A loose heat sink rides on each module in a switch's cage. I need the spring that holds it down: 5 to 10 N with the sink lifted 0.35, still some load at zero. Lift can reach 0.5; beyond 0.75 the sink must be stopped.

Datum (mm): x 0 cage mouth, y 0 bay middle, z 0 roof top.
Sink: base x 13–49, 13.9 wide, top z 1.4, with ridges to 1.45. Pins up to z 6.5 fill x 16.7–44.25, y ±5.675; the sink floats 0.1 sideways.
Roof: a bridge at x 11.15–11.85, 4.3 wide and 0.4 high inside; a tab at x 12.6–12.85, 1.3 wide, 1.2 high.
Rear wall: outer face x 49.25, two catches at y ±4, 2 wide, 0.35 proud, lower ends z −7.9. Board z −9.7; other components from x 50.6.
Neighbouring clips: pitch 14.25.
Optional light pipes: two a bay, to be seated at y ±3.25 ahead of the pins.

Fitted by hand; indoor air. 400,000 a year.

The pins leave only the sink's edges and ends free, so the clip is a frame round them, stamped from 0.2 strip in a progressive die. Stainless 304, three-quarter hard, yields at 930 MPa; I estimate 500 MPa in the tongues from a lift of 0.35 alone, to be tested.

A toe 4.2 wide hooks under the roof's bridge, and the flange beside it stops against the bridge's legs. Two windows in the rear wall snap over the catches, and the wall lies flat on the cage, ending at x 49.45.

One tongue, 2 wide, comes over the roof's tab onto the front of the base. Two of 1.5 press the rear end. These start at z −4.8 in the rear wall, which gives them length to bend.

Tongues shaped to the seated sink would only just touch the base at zero lift and press with nothing. So the die bends them 3.5° further down, about 0.2 at the feet once the rear wall lies on the cage, and the rear wall 1° further in towards the cage. The program draws the clip free, with these bends. This adds to the lift: at 0.35 the feet are pushed up 0.55, which turns the 500 MPa into about 790, and at 0.5 they are pushed up 0.7, which makes 1000, above the yield. The tongues may take a set there. The test must be made on clips bent so, with the sink lifted to 0.5 and the load at zero lift measured afterwards.

The rails' undersides are at z 2.2, 0.75 above the base's ridges, and stop a levered sink. Lips that stand 0.55 above the rails stiffen them; over the lips the clip is 13.9 wide, 0.35 from its neighbour. Two notched forks stand beside the front tongue.

CAD program (CadQuery, mm):

```python
"""Clip, drawn free, its tongues and rear wall bent past their seats, in the brief's datum.

FLOOR_Z, ROOF_Z, TOP and REAR_LANCE_Z are heights above the board.
"""

from math import cos, radians, sin, tan
import cadquery as cq

T = 0.25  # the cage's sheet
BAY_H, BAY_L = 8.95, 49.0
FLOOR_Z = 0.5  # top of the floor
ROOF_Z = FLOOR_Z + BAY_H
TOP = ROOF_Z + T
PLAY = 0.05  # a side, beside the toe
LANCE_W = 2
LANCE_L = 2
REAR_LANCE_Z = 3.8
BRIDGE_X, BRIDGE_L, BRIDGE_W, BRIDGE_H = 11.5, 5.6, 0.7, 0.65  # over the clips' front toes
CATCH_L = LANCE_L + 0.2
BASE_H = 1.4
CLIP_T, CLIP_R = 0.2, 0.3  # strip, inside bend radius
CLIP_W = 12.9
CLIP_Z = 2.3  # middle of the rails
CLIP_X, WALL_KNEE_Z, CLIP_SLOPE = 10.5, 1.1, 42  # the front wall stands upright to its knee and slopes from there, in degrees
CLIP_REAR, CLIP_SKIRT = BAY_L + T + CLIP_T / 2, -9
RAIL_Y = 5.85
RAIL_END_Y, TAPER_X, REAR_TAPER_X = 5.3, 14.5, 45.6
LIP_X, LIP_L, LIP_H, LIP_Y = 13.6, 31.2, 0.65, CLIP_W / 2 + CLIP_R + CLIP_T / 2
FORK_X, FORK_Y, FORK_W, FORK_TOP, FORK_NOTCH = 11.9, 3.25, 3.4, 3.7, 2.2  # seats for optional light pipes
FRONT_SILL, REAR_SILL = 2, 1.6  # where the front and rear walls end between rails and tongues
TOE_X, TOE_W, TOE_Z = BRIDGE_X + BRIDGE_W / 2, BRIDGE_L - 2 * BRIDGE_H - 2 * PLAY, BRIDGE_H - T - CLIP_T / 2  # under the roof's bridge
FLANGE_X = BRIDGE_X - BRIDGE_W / 2  # the flange beside the toe stops against the bridge
FRONT_TONGUE_W, REAR_TONGUE_W, REAR_TONGUE_Y = 2, 1.5, 4
REAR_ROOT = -4.8  # the rear tongues spring from here
SEAM = 0.3  # parts the rear wall, so that each rail is folded on its own
CLIP_CATCH_W = LANCE_W + 0.2  # windows for the rear wall's lances
CLIP_CATCH_Z = REAR_LANCE_Z - LANCE_L - TOP + CATCH_L / 2
FRONT_TONGUE_Z, FRONT_BROW_X, FRONT_HEEL_X, FRONT_TIP_X = 3.2, 12.95, 15.3, 16.2
REAR_TONGUE_Z, REAR_BROW_X, REAR_HEEL_X, REAR_TIP_X = 2.6, 48.3, 46.8, 45.7
# The tongues' and rear wall's sizes above are those of their seats, with the sink at zero lift
FRONT_PRELOAD, REAR_PRELOAD, SKIRT_PRELOAD = 3.5, 3.5, 1  # degrees that tongues and rear wall are bent past their seats
FOOT_Z = BASE_H + CLIP_T / 2
RAIL_EDGE = [(FORK_X + T, RAIL_END_Y), (TAPER_X, RAIL_Y), (REAR_TAPER_X, RAIL_Y), (REAR_TAPER_X + RAIL_Y - RAIL_END_Y, RAIL_END_Y)]


def on_slope(z):
    """The point at height z in the middle of the clip's sloping wall."""
    return CLIP_X + (z - WALL_KNEE_Z) / tan(radians(CLIP_SLOPE)), z


def turned(points, pivot, angle):
    """Points (x, z) turned about a pivot by so many degrees, from z towards x."""
    c, s = cos(radians(angle)), sin(radians(angle))
    px, pz = pivot
    return [(px + (x - px) * c + (z - pz) * s, pz - (x - px) * s + (z - pz) * c) for x, z in points]


REAR_BEND = (CLIP_REAR, CLIP_Z)  # the rear wall turns about this, and the rear tongues with it
WALL_MID = on_slope((WALL_KNEE_Z + CLIP_Z) / 2)
FRAME_LINE = [(TOE_X, TOE_Z), (CLIP_X, TOE_Z), on_slope(WALL_KNEE_Z), on_slope(CLIP_Z), REAR_BEND, *turned([(CLIP_REAR, CLIP_SKIRT)], REAR_BEND, SKIRT_PRELOAD)]
FORK_KNEE = on_slope(WALL_KNEE_Z + (FORK_X - CLIP_X) * tan(radians(CLIP_SLOPE)))
FRONT_TONGUE = [WALL_MID, FORK_KNEE, (FORK_X, FRONT_TONGUE_Z),
                *turned([(FRONT_BROW_X, FRONT_TONGUE_Z), (FRONT_HEEL_X, FOOT_Z), (FRONT_TIP_X, FOOT_Z)],
                        (FORK_X, FRONT_TONGUE_Z), FRONT_PRELOAD)]
REAR_TONGUE = turned([(CLIP_REAR, REAR_ROOT), (CLIP_REAR, REAR_TONGUE_Z),
                      *turned([(REAR_BROW_X, REAR_TONGUE_Z), (REAR_HEEL_X, FOOT_Z), (REAR_TIP_X, FOOT_Z)],
                              (CLIP_REAR, REAR_TONGUE_Z), -REAR_PRELOAD)],
                     REAR_BEND, SKIRT_PRELOAD)


def strip(workplane, points, r=CLIP_R, t=CLIP_T):
    """Section of bent sheet about its middle line."""
    path = [cq.Vector(x, y) for x, y in points]
    runs = [(q - p).normalized() for p, q in zip(path, path[1:])]
    radius = r + t / 2

    # points of the middle line with their directions: ends, and start, middle and end of each bend
    stations = [(path[0], runs[0])]
    for p, a, b in zip(path[1:-1], runs, runs[1:]):
        half = a.getAngle(b) / 2
        reach = radius * tan(half)
        stations += [
            (p - a * reach, a),
            (p + (b - a).normalized() * (radius / cos(half) - radius), (a + b).normalized()),
            (p + b * reach, b),
        ]
    stations.append((path[-1], runs[-1]))

    left = [(p.x - d.y * t / 2, p.y + d.x * t / 2) for p, d in stations]
    right = [(p.x + d.y * t / 2, p.y - d.x * t / 2) for p, d in stations]
    section = workplane.moveTo(*right[0])
    for side in (left, right[::-1]):
        section = section.lineTo(*side[0])
        for i in range(1, len(side) - 1, 3):
            section = section.lineTo(*side[i]).threePointArc(side[i + 1], side[i + 2])
        section = section.lineTo(*side[-1])
    return section.close()


# frame: toe, front wall, rails and rear wall
clip = strip(cq.Workplane("XZ"), FRAME_LINE).extrude(CLIP_W / 2, both=True)
half = [(CLIP_X, RAIL_END_Y), *RAIL_EDGE, (CLIP_REAR + T, RAIL_END_Y)]
clip = clip.cut(
    cq.Workplane("XY", origin=(0, 0, FRONT_SILL))
    .polyline([(x, -y) for x, y in half] + half[::-1])
    .close()
    .extrude(CLIP_Z)
)
clip = clip.cut(
    cq.Workplane("XY", origin=(CLIP_REAR, 0, REAR_SILL))
    .box(2 * T, 2 * RAIL_END_Y, CLIP_Z, centered=(True, True, False))
)

# in the rear wall: the seam, slits beside the tongues and windows for the shell's catches
clip = clip.cut(
    cq.Workplane("YZ", origin=(CLIP_REAR, 0, 0))
    .rect(SEAM, -2 * CLIP_SKIRT)
    .pushPoints([(s * REAR_TONGUE_Y, (REAR_ROOT + CLIP_Z) / 2) for s in (-1, 1)])
    .rect(2 * (RAIL_END_Y - REAR_TONGUE_Y), CLIP_Z - REAR_ROOT)
    .pushPoints([(s * REAR_TONGUE_Y, CLIP_CATCH_Z) for s in (-1, 1)])
    .rect(CLIP_CATCH_W, CATCH_L)
    .extrude(T, both=True)
    .rotate((CLIP_REAR, 0, CLIP_Z), (CLIP_REAR, 1, CLIP_Z), SKIRT_PRELOAD)
)

# the front flange, cut back beside the toe
for s in (-1, 1):
    clip = clip.cut(
        cq.Workplane("XY", origin=(FLANGE_X, s * (TOE_W + CLIP_W) / 2, TOE_Z))
        .box(BRIDGE_L, CLIP_W, 2 * CLIP_T, centered=(False, True, True))
    )

# lips that stiffen the rails
for s in (-1, 1):
    lip = [(s * (CLIP_W / 2 - T), CLIP_Z), (s * LIP_Y, CLIP_Z), (s * LIP_Y, CLIP_Z + LIP_H)]
    clip = clip.union(strip(cq.Workplane("YZ", origin=(LIP_X, 0, 0)), lip).extrude(LIP_L))

# forks
for s in (-1, 1):
    clip = clip.union(
        strip(cq.Workplane("XZ", origin=(0, s * FORK_Y, 0)), [WALL_MID, FORK_KNEE, (FORK_X, FORK_TOP)])
        .extrude(FORK_W / 2, both=True)
    )
clip = clip.cut(
    cq.Workplane("YZ", origin=(FORK_X, 0, 0))
    .pushPoints([(s * FORK_Y, FORK_TOP) for s in (-1, 1)])
    .circle(FORK_NOTCH / 2)
    .extrude(T, both=True)
)

# spring tongues
clip = clip.union(strip(cq.Workplane("XZ"), FRONT_TONGUE).extrude(FRONT_TONGUE_W / 2, both=True))
for s in (-1, 1):
    clip = clip.union(
        strip(cq.Workplane("XZ", origin=(0, s * REAR_TONGUE_Y, 0)), REAR_TONGUE)
        .extrude(REAR_TONGUE_W / 2, both=True)
    )

result = clip
```
